A gantry's floor track is a 250 mm wide steel box beam that must stand level on a concrete floor beside a test tank. Design the plate that carries it every 400 mm. Taking the beam's centreline as datum, M20 anchor sleeves are already planned in the concrete at 155 mm to each side. The beam rests on the plate's upper face, and 25 mm of grout will be poured beneath.

Before grouting, some of the plates must also raise and level the track. The worst plate sees about 40 kN down, 72 mm to the tank side of the datum, and, by estimate, 28 kN sideways. The hall is humid. One gantry a year needs 96 plates, all alike.

Ninety-six identical plates with a few round holes call for flat bar, sawn to length and drilled. I use S355, 370 × 120 × 20 mm, which the beam can be welded to. Bare, it would rust in the humid hall, so plates and beam are painted once they are welded.

The 370 mm length leaves 19 mm of steel outside each 22 mm anchor hole. The anchors' heads stand about 13 mm clear of the beam's sides, so they can be tightened with the track in place. On the grout, 40,000 N / (370 × 120) averages 0.9 MPa, far below what grout bears even at the more heavily loaded end.

For levelling, each plate has two M16 threads beside the anchor holes, 36 mm off the plate's centreline on opposite sides. The two screws set the height and the tilt across the track; the slope along it is set by the difference in height between one jacked plate and the next. Placed diagonally, the pair lifts on a line through the plate's middle. That offset also keeps the screws clear of the anchor heads. Every plate has the threads, though only some receive screws, so there is one piece to make and no wrong place to put it.

The model, in CadQuery:

```python
"""Soleplate."""

import cadquery as cq

BOTH = (-1, 1)
CLEAR = {3: 3.2, 4: 4.5, 5: 5.5, 6: 6.6, 8: 9, 10: 11, 12: 13.5, 16: 17.5, 18: 18.5, 20: 22, 24: 26}
SOLEPLATE = dict(size=(370, 120, 20), pitch=400, anchors=310, anchor=20, buried=60, grout=25, jack=(16, 50), jack_y=36)  # the anchors' sleeves are set in the concrete


def row(pitch, count):
    return [(k - (count - 1) / 2) * pitch for k in range(count)]


def jack_screws(x=0, y=0):
    return [(x + side * SOLEPLATE["anchors"] / 2, y + side * SOLEPLATE["jack_y"]) for side in BOTH]


plate = (
    cq.Workplane("XY")
    .box(*SOLEPLATE["size"], centered=(True, True, False))
    .faces(">Z")
    .workplane(origin=(0, 0, 0))
    .pushPoints([(x, 0) for x in row(SOLEPLATE["anchors"], 2)])
    .hole(CLEAR[SOLEPLATE["anchor"]])
    .faces(">Z")
    .workplane(origin=(0, 0, 0))
    .pushPoints(jack_screws())
    .hole(SOLEPLATE["jack"][0])
)

result = plate
```
